Please design the guide and seal carrier for the rod of a small air cylinder. 500 a year.

Measure back from the front face of the cylinder's end wall. That wall is 1.5 mm thick with a 7.8 mm hole. Behind it an anodised aluminium seat, 11 mm in diameter, runs to 10 mm, where the 16 mm cylinder bore begins. The bush goes in from that side and must come out the same way, without a puller.

The rod is hardened and ground, 5.96 mm, and slides 10.5 mm. It can press sideways with 470 N. Air of up to 0.7 MPa stands on the cylinder side and must leak neither along the rod nor round the outside. A 10 mm rubber bumper strikes the rear end at each opening. Seals are O-rings, in grease.

Phosphor bronze runs well on a hardened rod under a high side load. The 6 mm bore bears over 6.6 mm ahead of the seal: 470 / (6 × 6.6) = 12 MPa.

The rod's O-ring, 1.5 mm cord, lies behind the bearing in a groove 8.66 mm across and 2 mm wide. That squeezes it by a tenth, enough to seal with little drag. A 1.2 mm lip behind it holds it in and takes the bumper. On the outside, a groove 0.8 mm deep holds a 1 mm cord ring, squeezed by a fifth because it doesn't move.

The outside is 11.025 mm for a light press, and a shoulder rests on the end wall, so air and bumper both push the bush home. A 7.7 mm nose reaches through the wall's hole, flush with its face, where a punch can drive the bush out.

It is turned with bore, outside and both grooves in one chucking, so they share one axis.

The model, in CadQuery:

```python
"""Rod bush. The rod's guide, which carries the rod seal behind its bearing and a static seal on its outside."""

import cadquery as cq

MOUTH = 0.2
EDGE = 0.3  # edge breaks and lead-ins
SLOT_X = 10
BORE_X = 20
ROD_D, ROD_PLAY = 6, 0.04
TRACK_D = ROD_D - ROD_PLAY
GLAND_W = 2
SLIDING_GLAND = 1.35
GLAND_D = TRACK_D + 2 * SLIDING_GLAND
BUSH_D, BUSH_PRESS = 11, 0.025  # 0.01 tighter once the seat is anodised
SMALL_GLAND = 0.8
SMALL_GLAND_W = 1.4
BUSH_SEAL_AT, BUSH_ROOT_D = 4.5, BUSH_D - 2 * SMALL_GLAND
WALL_T = 1.5
BUSH_NOSE_D = 7.7
BUSH_L, BUSH_LIP = BORE_X - SLOT_X, 1.2  # the lip stands behind the rod seal
GLAND_AT = BUSH_L - BUSH_LIP - GLAND_W / 2

r, nose, bore = (BUSH_D + BUSH_PRESS) / 2, BUSH_NOSE_D / 2, ROD_D / 2
bush = (
    cq.Workplane("XZ")
    .polyline([
        (bore + MOUTH, 0), (nose - MOUTH, 0), (nose, MOUTH), (nose, WALL_T),
        (r - EDGE, WALL_T), (r, WALL_T + EDGE), (r, BUSH_L - EDGE), (r - EDGE, BUSH_L),
        (bore + EDGE, BUSH_L), (bore, BUSH_L - EDGE), (bore, MOUTH),
    ])
    .close()
    .revolve(360, (0, 0, 0), (0, 1, 0))
)
rod_gland = (
    cq.Workplane("XY", origin=(0, 0, GLAND_AT - GLAND_W / 2))
    .circle(GLAND_D / 2)
    .extrude(GLAND_W)
)
bush_gland = (
    cq.Workplane("XY", origin=(0, 0, BUSH_SEAL_AT - SMALL_GLAND_W / 2))
    .circle(BUSH_ROOT_D / 2 + 2 * SMALL_GLAND)
    .circle(BUSH_ROOT_D / 2)
    .extrude(SMALL_GLAND_W)
)

result = bush.cut(rod_gland).cut(bush_gland)
```
